A recoilless disruptor of 3 kg rides beside the forearm of a bomb disposal robot, and this saddle fixes its rail to the arm; it has to be set along the arm and then clamped by hand tools, and 120 are needed a year. The arm is a powder-coated aluminium tube, 50 mm square; from its centre, the rail's flat inner face stands 78 mm to the right, upright along the arm and with its fixings centred 25 mm below, and the disruptor's axis lies 134 mm to the right and 43 mm below. The tube's coat and drawing tolerance vary by up to 0.6 mm in all, its thin wall must not be dented, and the aim must not shift when the robot drives over kerbs, with knocks of five times the weight.

Aim depends on how squarely the rail sits to the tube, so I mill one stiff block from 6061: a U round the tube with an arm out to the rail.

The slot is 50.6 mm wide, which swallows the coat and tolerance. Its right wall is the reference. An M8 thread in the left wall takes a knob screw that pushes the tube against it, so the play never reaches the aim. The knob is turned by hand only, to spare the tube's wall. The walls end 0.3 mm below the tube's top, and a flat cap on two M5 screws therefore clamps the tube before it meets the saddle. The saddle is 30 mm long, which spreads the grip.

The arm is 30 × 30 mm. A knock of 150 N at the disruptor bends it at the wall with 150 × 97 = 14,600 N·mm, only 3 MPa; the section is there for stiffness.

On the rail's face, two M5 threads lie one above the other. Two 5 mm pin holes, 20 mm apart along the arm, keep the rail from pivoting on them.

The part in CadQuery (millimetres):

```python
"""Tool saddle. x to the right, y along the tube from the saddle's middle, z up; the tube's centre lies at x = 0, z = 35."""

import cadquery as cq

SIDES = (1, -1)
PITCH = {3: 0.5, 4: 0.7, 5: 0.8, 6: 1, 8: 1.25, 12: 1.5, 16: 1.5, 20: 1.5}  # ISO 261; fine threads from M12 on
TUBE_Z = 35
OUTER_TUBE = 50
TUBE_R = 4
TUBE_PLAY = 0.4  # of all that fits on or in the tubes, which are drawn to 0.2 across the flats
WRIST_PIN = (5, 12)
SADDLE_Y = 290
SADDLE_L = 30
SADDLE_X = 37
RAIL_X = 78
SADDLE_SCREW_X = 31
RAIL_SCREW_Z = (2, 18)
SADDLE_PLAY = TUBE_PLAY + 0.2
RAIL_PINS = [(SADDLE_Y + s * 10, sum(RAIL_SCREW_Z) / 2) for s in SIDES]


def tap(body, face, points, m, depth):
    """Blind threaded holes, from points on the face's workplane."""
    return (
        body.copyWorkplane(face)
        .pushPoints(points)
        .cboreHole(m - PITCH[m], m, depth, depth + 2.5 * PITCH[m])
    )


def pin_hole(d, depth):
    """Blind, with the drill's point; it runs from the origin toward -x."""
    return (
        cq.Workplane("XY")
        .polyline([(0, 0), (0, d / 2), (-depth, d / 2), (-depth - 0.3 * d, 0)])
        .close()
        .revolve(360, (0, 0), (1, 0))
    )


top, low = TUBE_Z + OUTER_TUBE / 2, TUBE_Z - OUTER_TUBE / 2
left, right = -OUTER_TUBE / 2 - SADDLE_PLAY, OUTER_TUBE / 2
outline = [
    (-SADDLE_X, low - 15),
    (RAIL_X, low - 15),
    (RAIL_X, low + 15),
    (SADDLE_X, low + 15),
    (SADDLE_X, top - 0.3),
    (right, top - 0.3),
    (right, low),
    (left, low),
    (left, top - 0.3),
    (-SADDLE_X, top - 0.3),
]
saddle = (
    cq.Workplane("XZ")
    .polyline(outline)
    .close()
    .extrude(SADDLE_L / 2, both=True)
    .edges("|Y and >X")
    .fillet(1)
)
for x, z, r in [
    (-SADDLE_X, low - 15, 4),
    (SADDLE_X, low + 15, 8),
    (left, low, TUBE_R - 0.5),
    (right, low, TUBE_R - 0.5),
]:
    saddle = saddle.edges("|Y").edges(cq.selectors.NearestToPointSelector((x, 0, z))).fillet(r)

saddle = tap(
    saddle,
    cq.Workplane("XY", origin=(0, 0, top - 0.3)),
    [(s * SADDLE_SCREW_X, 0) for s in SIDES],
    5,
    12,
)
saddle = tap(saddle, cq.Workplane("YZ", origin=(RAIL_X, 0, 0)), [(0, z) for z in RAIL_SCREW_Z], 5, 14)
for y, z in RAIL_PINS:
    saddle = saddle.cut(pin_hole(WRIST_PIN[0], WRIST_PIN[1] / 2 + 0.5).translate((RAIL_X, y - SADDLE_Y, z)))
saddle = (
    saddle.copyWorkplane(cq.Workplane("ZY", origin=(-SADDLE_X, 0, 0)))
    .pushPoints([(TUBE_Z + 3, 0)])
    .hole(8, SADDLE_X - OUTER_TUBE / 2 - SADDLE_PLAY)
)

result = saddle
```
